The left side wall of a harvester's header is 2 mm sheet and flexes where crop and people push against it, so it needs a stiffener on its outer face. Take the wall's straight front edge as datum: the free panel runs from there to 370 mm behind, a rail that stands 40 mm out from the wall has its underside 50 mm above the stiffener's line, and a 16 mm round prop touches that line from below at 165 mm. An M8 lock nut, 13 mm across flats, sits on the wall's outer face 15 mm behind the datum and 10 mm above that line, and a socket must reach it. Allow for 200 N at the middle, in mud and rain. One goes on each of 400 machines a year.

Thin sheet resists bending poorly across its face, and a strip set on edge cures that with little weight. I use 3 mm S235, 335 mm long and standing 24 mm out, welded level along the wall.

Taken alone and held only at its ends, it sees 200 x 335 / 4 / 288 = 58 MPa, and the wall and the prop help it in practice. A folded bead in the wall would do the same job, but the wall is otherwise a flat cut plate that needs no press brake.

The strip starts 35 mm behind the wall's front edge, which leaves 12.5 mm between it and the nut's corner for the socket. At 24 mm it stands out less than the 40 mm rail above and does not become the part that catches. Its two outer corners are rounded to 6 mm. It is cut flat by laser and painted with the header. Left as the laser cuts them, its edges would be sharp where people push against them, and paint would hold poorly there: before it is welded on, its free edges are broken by 0.3 mm on both faces. The edge at the wall stays square for the weld.

CAD program (CadQuery, mm):

```python
"""Side ledge. x runs rearward, with the wall's front edge at x = -1070; the wall's outer face is y = 0, the strip stands out toward -y, and its underside is z = 0."""

import cadquery as cq

WALL_FRONT = -1070
EDGE_BREAK = 0.3  # on the cut edges that people push against

ledge = (
    cq.Workplane("XY", origin=(WALL_FRONT + 35, -24, 0))
    .box(-700 - (WALL_FRONT + 35), 24, 3, centered=False)
    .edges("|Z and <Y")
    .fillet(6)
    .faces("|Z")
    .edges("not >Y")
    .chamfer(EDGE_BREAK)  # all but the edge at the wall, which is welded
)

result = ledge
```
